This body holds one powered joint of a robot arm and ties it at right angles to the next link. Datum: joint axis z crosses port axis x.

- Gear unit, with the motor's flange on top, 110 mm across, enters from −z and bears at z = −52; twelve 4.5 mm holes on a 102 circle, first at 15°, for M4 screws reaching 7.5 mm past that face.
- Motor, 82 mm across, above it; its leads stick out at 270° in a 7 mm bush and enter with it.
- The turning link, 118 across, passes at z = −76.7; the greased lip of its rubber band runs on this body's end face and keeps the mist out.
- Port face x = 71.7: spigot 100 h6 × 12.3, with M4 screw heads on its end out to 84 across; 24 radial M4 threads 4.9 deep in, first at 7.5° from +z; 4 mm dowel 46.5 toward +z; rubber band 10.5 wide on a 115 seat.
- Through the port: the arm's leads with their plugs, and round them a hub 23 across that with its grommet stands 6.2 past the spigot's end.
- Service cover: 45° plane through (−7.5, 0, 7.5), facing −x+z; M3 screws at (−60, 0) and (50, ±28) from that point, first number along +x+z.

Peak torque 204 Nm; coolant mist; 1,500 a year.

The body is a hollow elbow with three accurate openings. At 1,500 a year I cast it in A356 in a metal die. The hollow widens behind the port, so a sand core forms it. Walls are 5 mm and the outside is 118 mm, flush with the neighbours.

A ring from z = −52 to −38 carries the joint: the gear's screws clamp gear and motor flange against its lower face, and its 82 mm bore centres the motor. At peak torque each gear screw takes 204 / 0.051 / 12 = 333 N, into M4 threads 8.9 mm deep. An 8 mm notch in the bore lets the motor's leads pass. Below the ring a 3.85 mm skirt surrounds the gear; its end face, machined flat at z = −76.3, is the track for the turning link's lip.

The port is bored 100 H7, with countersinks for the 24 screws and a 1.5 mm rebate for the band. A 7 mm wall stiffens it from behind; inside 86 mm it is recessed for the screw heads, and a 72 mm hole lets the hub and the leads through. Cutting the outer corner at 45° opens the whole hollow for service; three lugs in it take the cover's screws. Bores, faces and threads are machined after casting.

CAD program (FreeCAD, mm):

```python
"""Large housing."""

import math
import FreeCAD as App
import Part
from FreeCAD import Vector

GAP = 0.4  # running gap at each seam
BAND_SEAT = 1.5  # depth of the rebate for a band
EDGE, SKIRT_EDGE = 0.5, 0.3  # lead-in chamfers
LEAD_ANGLE = 270
LEAD_HOLE = 7
CLEAR = {4: 4.5}
PITCH = {3: 0.5, 4: 0.7}
SINK_LANDS = (0.5, 1)  # from a countersink to the socket's face, and to the shoulder, where the band seals and the tool passes

d, wall, port, seam, slant = 118, 5, 71.7, -76.3, 15
cap_screw, cap_screw_l, cap_holes = 3, 10, ((-60, 0), (50, 28), (50, -28))
# socket and spigot
spigot_d, dowel, dowel_r, recess_d, port_wall, port_hole = 100, 4, 46.5, 86, 7, 72
radial, radial_n, radial_sink = 4, 24, 9
# size 25 high-torque strain wave gear with its crossed roller bearing
shoulder, ring_top = -52, -38
gear_d, gear_pcd, gear_n, screw, gear_l, gear_grip = 110, 102, 12, 4, 25, 17.5
spline_top, spline_t, web = -75, 9, 5
# frameless motor and its shaft
case_d = 82

nose_d = d - 2 * BAND_SEAT
radial_z = -radial_sink / 2 - SINK_LANDS[0]
band = radial_sink + sum(SINK_LANDS)  # as wide as the countersinks need
out_z = spline_top - spline_t - web
socket = seam - GAP - out_z
recess = screw + 0.8

port_place = App.Placement(Vector(port, 0, 0), App.Rotation(Vector(1, 0, 1), 180))
# The face that carries the cap.
slant_place = App.Placement(Vector(-slant / 2, 0, slant / 2), App.Rotation(Vector(0, 1, 0), -45))


def polar(r, angle, z=0):
    return Vector(r * math.cos(math.radians(angle)), r * math.sin(math.radians(angle)), z)


def circle_of(pcd, count, z=0):
    """Points of a screw circle; with an even count, none lies on the x axis, where a dowel may be."""
    return [polar(pcd / 2, 180 / count + 360 * k / count, z) for k in range(count)]


def turned(points):
    """A solid of revolution from a half section of (radius, height) corners."""
    corners = [Vector(r, 0, z) for r, z in points]
    face = Part.Face(Part.makePolygon(corners + corners[:1]))
    return face.revolve(Vector(0, 0, 0), Vector(0, 0, 1), 360)


def drill(side, at, along, place=App.Placement()):
    """What a hole takes away, with the drill's point; side: (radius, depth) pairs from the mouth down."""
    r, depth = side[-1]
    tool = turned([(0, -0.5), *side, (0, depth + r * math.tan(math.radians(20)))])
    tool.Placement = place * App.Placement(at, App.Rotation(Vector(0, 0, 1), along))
    return tool


def tapped(size, length):
    """The side of a blind thread at its major diameter, drilled three pitches deeper."""
    r = (size - PITCH[size]) / 2
    return [(size / 2, -0.5), (size / 2, length), (r, length), (r, length + 3 * PITCH[size])]


def trimmed(shape, at, normal):
    """The shape without what lies beyond a plane."""
    beyond = Part.makeBox(600, 600, 400, Vector(-300, -300, 0))
    beyond.Placement = App.Placement(at, App.Rotation(Vector(0, 0, 1), normal))
    return shape.cut(beyond)


def slot(start, end, width):
    """The face of a slot between two centres."""
    along = (end - start).normalize() * (width / 2)
    across = Vector(-along.y, along.x, 0)
    return Part.Face(Part.Wire([
        Part.LineSegment(start - across, end - across).toShape(),
        Part.Arc(end - across, end + along, end + across).toShape(),
        Part.LineSegment(end + across, start + across).toShape(),
        Part.Arc(start + across, start - along, start - across).toShape(),
    ]))


def bent_tube(r, down, out, inner=3, start=-1):
    """Two cylinders, down along -z and out along x, whose mitre is blended: tight in the crook, wide at the flanks.

    start: where the blend's ellipses start, 1 in the crook or -1 on the outside of the bend; best on the side that is cut away.
    """
    flank, sections, planes = 0.35, [], []
    for angle in range(0, 91, 15):
        way = Vector(1 - math.cos(math.radians(angle)), 0, math.sin(math.radians(angle)) - 1)
        axis = Vector(r, 0, -r) - way * (flank * r)
        centre = way * (inner + flank * r)
        ellipse = Part.Ellipse(centre + axis * start, centre + Vector(0, r * start, 0), centre)
        sections.append(Part.Wire([ellipse.toShape()]))
        planes.append((centre, axis.cross(Vector(0, 1, 0))))
    barrel = Part.makeCylinder(r, down + r, Vector(0, 0, -down))
    barrel = trimmed(barrel, *planes[0])
    branch = Part.makeCylinder(r, out + r)
    branch.Placement = App.Placement(Vector(-r, 0, 0), App.Rotation(Vector(0, 1, 0), 90))
    centre, normal = planes[-1]
    branch = trimmed(branch, centre, normal * -1)
    bend = Part.makeLoft(sections, True, False, False, 8)
    return bend.multiFuse([barrel, branch]).removeSplitter()


def socket_cuts():
    """The bore for a spigot, the recess for its screw heads, and the rebate for the band."""
    r, deep = spigot_d / 2, socket + recess
    bore = turned([(0, 1), (r + EDGE, 1), (r + EDGE, 0), (r, -EDGE), (r, -socket), (recess_d / 2, -socket), (recess_d / 2, -deep), (0, -deep)])
    rebate = turned([(nose_d / 2, -band), (d / 2 + 1, -band), (d / 2 + 1, 1), (nose_d / 2, 1)])
    for cut in (bore, rebate):
        cut.Placement = port_place
    return [bore, rebate]


def socket_holes():
    r, sink = CLEAR[radial] / 2, radial_sink / 2
    side = [(sink, -0.5), (sink, 0), (r, sink - r), (r, (nose_d - spigot_d) / 2 + 0.5)]
    angles = [180 / radial_n * (2 * k + 1) for k in range(radial_n)]
    holes = [drill(side, polar(nose_d / 2, a, radial_z), polar(-1, a), port_place) for a in angles]
    r = (dowel + 0.02) / 2
    holes.append(drill([(r, -0.5), (r, port_wall + 1)], Vector(dowel_r, 0, -socket), Vector(0, 0, -1), port_place))
    return holes


def lugs(width, reach):
    """Each cap screw's lug as a slot from the screw out into the wall."""
    solids = []
    for x, y in cap_holes:
        spot = Vector(x, y, 3)
        out = Vector(x / 2, y, 0).normalize() * reach
        lug = slot(spot, spot + out, width).extrude(Vector(0, 0, -cap_screw_l - 4))
        lug.Placement = slant_place
        solids.append(lug)
    return solids


def housing_room():
    """The cored hollow, between the gear's ring and the wall of the port, less the lugs of the cap screws."""
    inner_x = port - socket - port_wall
    room = bent_tube(d / 2 - wall, d, d, 3 + wall * 0.65, start=1)
    room = room.common(Part.makeBox(200 + inner_x, 400, 300, Vector(-200, -200, ring_top)))
    room = room.cut(lugs(3 * cap_screw + 1, 16))
    depth = socket + port_wall + 2
    opening = Part.makeCylinder(port_hole / 2, depth, Vector(port - depth, 0, 0), Vector(1, 0, 0))
    # the motor's leads pass the seat of its case through this notch
    z = shoulder - 3
    notch = slot(polar(case_d / 2 - 5, LEAD_ANGLE, z), polar(case_d / 2 + 1, LEAD_ANGLE, z), LEAD_HOLE + 1)
    notch = notch.extrude(Vector(0, 0, ring_top - shoulder + 4))
    return room.multiFuse([opening, notch]).removeSplitter()


def cap_screw_holes():
    side = tapped(cap_screw, 2 * cap_screw + 0.5)
    return [drill(side, Vector(x, y, 0), Vector(0, 0, -1), slant_place) for x, y in cap_holes]


def gear_holes():
    side = tapped(screw, gear_l - gear_grip + 2 * PITCH[screw])
    return [drill(side, at, Vector(0, 0, 1)) for at in circle_of(gear_pcd, gear_n, shoulder)]


def gear_bore():
    """The skirt round the gear, the shoulder, and the seat of the motor case."""
    skirt, seat = gear_d / 2 + 0.15, case_d / 2
    bore = turned([
        (0, seam - 1), (skirt + SKIRT_EDGE, seam - 1), (skirt + SKIRT_EDGE, seam), (skirt, seam + SKIRT_EDGE),
        (skirt, shoulder), (seat + EDGE, shoulder), (seat, shoulder + EDGE), (seat, ring_top + 3), (0, ring_top + 3),
    ])
    # the turned faces start and end in the notch for the leads
    return bore.rotated(Vector(0, 0, 0), Vector(0, 0, 1), LEAD_ANGLE)


part = bent_tube(d / 2, -seam, port)
part = trimmed(part, slant_place.Base, Vector(-1, 0, 1))
part = part.cut(housing_room())
part = part.cut(socket_cuts())
part = part.cut(gear_bore()).removeSplitter()
part = part.cut(gear_holes() + socket_holes() + cap_screw_holes())

result = part.removeSplitter()
Part.show(result)
```
